- Encloses two lamps (30 W and 20 W) on an optical bench; lifted straight off to change them.
- Datum: entrance slit, at bench level; x right, y back.
- Inside: 30 W lamp at (50, 51), 70 mm high, its base reaching x = 75; 20 W lamp at (50, 138), 47 high; mirror mount reaching x = -21 and y = 165, 60 high.
- Front: the slit's mount, 30 wide and 60 high, ends at y = 5.2; its foot, 30 wide and 5 high, runs on to y = 20. The beam leaves 38 mm up.
- Left: a cover at x = -29.5, as far back as y = 53.
- Right: free to x = 97. A moving arm crosses at y = 88 to 94, 31 to 55 mm up; inside, it reaches x = 13 and its end swings up to 80 mm. Lamp leads leave at y = 27 and 138.
- Back: fan screws at y = 194; fan centred on x = 39.
- A thermal cut-out, holes 24 mm apart, senses the wall beside the 20 W lamp.
- 1,000 a year.

It must stand lamp heat and come off upwards, so it is a bottomless box of 1 mm steel, laser-cut and bent from one blank and painted black. The corners stay open by 0.4 mm and need no welding.

It measures 104 x 185 mm and is 92 mm high, which leaves 21 mm over the taller lamp and 11 mm over the arm's raised end. Every side opening for the arm, the leads and the slit's foot runs down to the bench, so nothing catches when the house is lifted, once the cut-out's two leads are pulled off. The arm's slot is 58 mm high, 3 mm above its sweep.

Seven slots, 50 x 5 mm, face the fan and give 1,700 mm² of outlet. Air comes in mainly through the openings at the right, about 1,100 mm² clear of the arm; the slit's mount all but closes the front one.

Lips 13 mm wide on the left and right take three screws. The left lip is cut away at the front, where the neighbouring cover stands. Two 2.2 mm holes, 66 mm up the right wall, take the cut-out's tapping screws beside the 20 W lamp, a little above its top.

The part in build123d (millimetres):

```python
"""Lamp house. The brief's datum, the entrance slit, stands at x = 41, y = -11 here; z = 0 is the bench."""

from math import atan2, cos, degrees, radians, sin
from build123d import *

UP = (Align.CENTER, Align.CENTER, Align.MIN)
CUT = Mode.SUBTRACT


def polar(r, angle):
    return Vector(r * cos(radians(angle)), r * sin(radians(angle)))


THIN, THICK, CORNER_GAP = 1, 2, 0.4  # steel sheet
DEPTH = 450
RIM_Z = 50
TOP_D = 394
TOP_Z = 194
LEAN = degrees(atan2((DEPTH - TOP_D) / 2, TOP_Z - RIM_Z))
CHASSIS_T, CHASSIS_INSET = 3, 4.5
DECK = RIM_Z + CHASSIS_T
BEAM_Z = 99
BENCH_T = 8
BENCH_Z = DECK + BENCH_T
BEAM_H = BEAM_Z - BENCH_Z
ENTRANCE = Vector(41, -11)
LAMP_REACH, LAMP_ANGLE = 100, -60
CONDENSER = ENTRANCE + Vector(0, 138)  # 15 degrees off its axis it focuses short, across the slit
DEUTERIUM = CONDENSER + polar(LAMP_REACH, LAMP_ANGLE)
FLAG = CONDENSER + polar(LAMP_REACH / 2, LAMP_ANGLE)
HALOGEN = Vector(DEUTERIUM.X, CONDENSER.Y)  # the deuterium arc's image in the switching mirror
SEAT = 1
FLAG_T = 6
LAMP_HOUSE, LAMP_HOUSE_H, LIP = (16, 120, -5, 180), 92, 13
LAMP_HOUSE_SCREWS, LEAD_WAYS = [(9, 110), (127, 48), (127, 165)], (16, HALOGEN.Y)
PANEL_X = 25
PANEL_FACE = Rot(0, 0, 180) * Rot(90 - LEAN, 0, 0)
FAN_AT = (-55, 43)
BIMETAL_THERMOSTAT_PITCH = 24  # between the screws
CUT_OUT_Z, CUT_OUT_HOLES = 66, [(s * BIMETAL_THERMOSTAT_PITCH / 2, 0) for s in (-1, 1)]
PANEL = Pos(PANEL_X, DEPTH / 2 - CHASSIS_INSET, DECK)
FAN = PANEL * PANEL_FACE * Pos(*FAN_AT, -THICK) * Rot(180, 0, -90)
CUT_OUT = Pos(LAMP_HOUSE[1], HALOGEN.Y, BENCH_Z + CUT_OUT_Z) * Rot(0, 90, 90)


def spots(place, points, z=0):
    """A hole pattern, carried to where its piece stands."""
    return [place * Pos(Vector(p)) * Pos(Z=z) for p in points]


def block(x0, x1, y0, y1, z0, z1, mode=Mode.ADD):
    with Locations(((x0 + x1) / 2, (y0 + y1) / 2, z0)):
        Box(x1 - x0, y1 - y0, z1 - z0, align=UP, mode=mode)


def rod(d, z0, z1, at=((0, 0),), mode=Mode.ADD):
    with Locations(*at), Locations((0, 0, z0)):
        Cylinder(d / 2, z1 - z0, align=UP, mode=mode)


def bore(d, z0, z1, at=((0, 0),)):
    rod(d, z0, z1, at, CUT)


def bent(plane, points, t, width, r=None):
    """A strip of sheet along its middle line, with an inside radius of one thickness."""
    with BuildPart() as strip:
        with BuildSketch(plane):
            with BuildLine():
                FilletPolyline(*points, radius=(r or t) + t / 2)
            trace(line_width=t)
        extrude(amount=width / 2, both=True)
    return strip.part


x0, x1, y0, y1 = LAMP_HOUSE
t, top = THIN / 2, LAMP_HOUSE_H - THIN / 2
with BuildPart() as house:
    add(bent(Plane.XZ.offset(-(y0 + y1) / 2), [(x0 - LIP, t), (x0 + t, t), (x0 + t, top), (x1 - t, top), (x1 - t, t), (x1 + LIP, t)], THIN, y1 - y0 - 6))
    add(bent(Plane.YZ.offset((x0 + x1) / 2), [(y0 + t, t), (y0 + t, top), (y1 - t, top), (y1 - t, t)], THIN, x1 - x0 - 6))
    for y in (y0, y1 - THIN):
        block(x0, x1, y, y + THIN, t, LAMP_HOUSE_H - 3)
    for x in (x0, x1 - THIN):
        block(x, x + THIN, y0 + THIN + CORNER_GAP, y1 - THIN - CORNER_GAP, 3, LAMP_HOUSE_H - 3)
    block(x0 - LIP, x0 + THIN, y0 + THIN, 56, 0, 3, CUT)  # clears the optics cover
    block(ENTRANCE.X - 16, ENTRANCE.X + 16, y0, y0 + THIN, 0, BEAM_H + 8, CUT)
    for y in LEAD_WAYS:
        block(x1 - THIN, x1 + LIP, y - 8, y + 8, 0, 16, CUT)
    block(x1 - THIN, x1 + LIP, FLAG.Y - SEAT - FLAG_T - 3, FLAG.Y - SEAT + 3, 0, BEAM_H + 20, CUT)  # for the mirror's arm
    with BuildSketch(Plane.XZ.offset(-y1)):  # vents in the fan's mouth
        with Locations((FAN.position.X, 35)), GridLocations(8, 0, 7, 1):
            SlotOverall(50, 5, rotation=90)
    extrude(amount=THIN, mode=CUT)
    bore(2.2, -THIN, 0, spots(Pos(Z=-BENCH_Z) * CUT_OUT, CUT_OUT_HOLES))
    bore(4, 0, THIN, LAMP_HOUSE_SCREWS)

result = house.part
```
